- Moving half of a sprung grip; it hooks over the top edge of a display and is opened by one hand.
- Datum: the middle of the display's back, y up, z out of the back.
- The display's top edge is at y 85 and the display is 10 mm thick. Two rubber pads, 24 × 10 × 2 mm, are glued between edge and jaw.
- The fixed holder ends at y 40, is 64 mm wide and 12 mm thick.
- Two 4 mm rods come up from the holder at x ±11, z 6. Their ends have 10 mm of M4 thread and must be removable.
- The rods pull down with 12 N shut and 42 N when opened by 50 mm.
- Displays are changed often, indoors.
- Quantity: one a year.

Opening takes up to 42 N, so the thumb needs a proper ledge. A rounded pad, 28 × 12 mm, stands 7 mm out of the back at y 56, centred between the two rods, and the pull stays even.

The jaw is printed in nylon, as a single piece with hooks and a hollow needs no tool that way. It matches the holder's 64 mm width and 12 mm thickness, and starts 3 mm above it, so the grip closes on the display and not on the holder.

Two hooks, each 26 mm wide, carry the pads. Their lips cover 7 mm of the display's front and leave 10.8 mm for its thickness. Ramps of 2.5 mm lead the edge in.

Nylon threads would wear with repeated removal, so each rod screws into a threaded insert melted into a 5 mm hole, 10 mm deep. Between the inserts and the top edge the body is hollowed to 2.5 mm walls.

The model, in build123d:

```python
"""Jaw."""

from build123d import *

DISPLAY_H = 170
BACK_T, FRAME_T, BEZEL_T = 2, 6, 2
HOLDER_W = 64
HOLDER_T = 12
HOLDER_TOP = 40
HOLDER_WALL = 2.5
POCKET_R = 3
PRONG_W, PRONG_X, PRONG_T, PRONG_LIP, PRONG_LIP_T, PRONG_PLAY = 26, 24, 5, 7, 4, 0.8
RAMP_L, RAMP_H = 4, 2.5  # the lips draw in a display that stands proud
JAW_PAD_T = 2
JAW_PAD_SQUEEZE = 0.04
JAW_GAP = 3
GUIDE_X = 11
GUIDE_GRIP = 8
UP = (Align.CENTER, Align.CENTER, Align.MIN)
SIDES = (-1, 1)


def across(place, side, y):
    """On the y axis of a place, y out to that side, with z pointing outward."""
    return place * Pos(0, side * y, 0) * Rot(-90 * side, 0, 0)


DISPLAY_T = BACK_T + FRAME_T + BEZEL_T
JAW_FACE = DISPLAY_H / 2 + JAW_PAD_T - JAW_PAD_SQUEEZE
JAW_FROM = HOLDER_TOP + JAW_GAP


def rounded_outline(corners, radii):
    """A closed outline with a radius of its own at each corner; 0 leaves it sharp."""
    with BuildSketch() as outline:
        with BuildLine():
            Polyline(*corners, close=True)
        make_face()
        for corner, radius in zip(corners, radii):
            if radius:
                fillet(outline.vertices().sort_by_distance(corner)[0], radius)
    return outline.sketch


def prongs(side):
    """Two hooks that reach round the display's top (1) or bottom (-1) edge."""
    front, outside = -DISPLAY_T - PRONG_PLAY, JAW_FACE + PRONG_T
    tip = DISPLAY_H / 2 - PRONG_LIP
    hook = [(JAW_FACE - 14, HOLDER_T), (outside, HOLDER_T), (outside, front - PRONG_LIP_T), (tip, front - PRONG_LIP_T), (tip, front - RAMP_H), (tip + RAMP_L, front), (JAW_FACE, front), (JAW_FACE, 0), (JAW_FACE - 14, 0)]
    with BuildPart() as pair:
        for s in SIDES:
            with BuildSketch(Plane.YZ.offset(s * PRONG_X)):
                add(rounded_outline([(side * y, z) for y, z in hook], [0, 7, 4, 1, 0, 0, 0, 0, 0]))
            extrude(amount=PRONG_W / 2, both=True)
    return pair.part


def pockets(*spans):
    """Rooms in the face that lies on the display, each from its middle and width across, and its two ends along y."""
    with BuildPart() as rooms:
        with BuildSketch():
            for x, width, start, end in spans:
                with Locations((x, start)):
                    RectangleRounded(width, end - start, POCKET_R, align=(Align.CENTER, Align.MIN))
        extrude(amount=HOLDER_T - HOLDER_WALL)
    return rooms.part


spread = PRONG_X + PRONG_W / 2
half = [(HOLDER_W / 2, JAW_FROM), (HOLDER_W / 2, JAW_FACE - 14), (spread, JAW_FACE - 14), (spread, JAW_FACE - 6)]
with BuildPart() as jaw:
    with BuildSketch():
        add(rounded_outline(half + [(-x, y) for x, y in reversed(half)], [2, 0, 0, 0, 0, 0, 0, 2]))
    extrude(amount=HOLDER_T)
    add(prongs(1))
    add(pockets((0, HOLDER_W - 2 * HOLDER_WALL, JAW_FROM + GUIDE_GRIP + 2 * HOLDER_WALL, JAW_FACE - 6 - HOLDER_WALL)), mode=Mode.SUBTRACT)
    with BuildSketch(Plane.XY.offset(HOLDER_T)):  # the thumb lifts the jaw here
        with Locations((0, JAW_FROM + 13)):
            SlotOverall(28, 12)
    extrude(amount=7)
    fillet(jaw.faces().sort_by(Axis.Z)[-1].edges(), 2)
    for s in SIDES:
        with Locations(across(Pos(s * GUIDE_X, 0, HOLDER_T / 2), 1, JAW_FROM)):
            Cylinder(5 / 2, GUIDE_GRIP + 2, align=UP, mode=Mode.SUBTRACT)

result = jaw.part
```
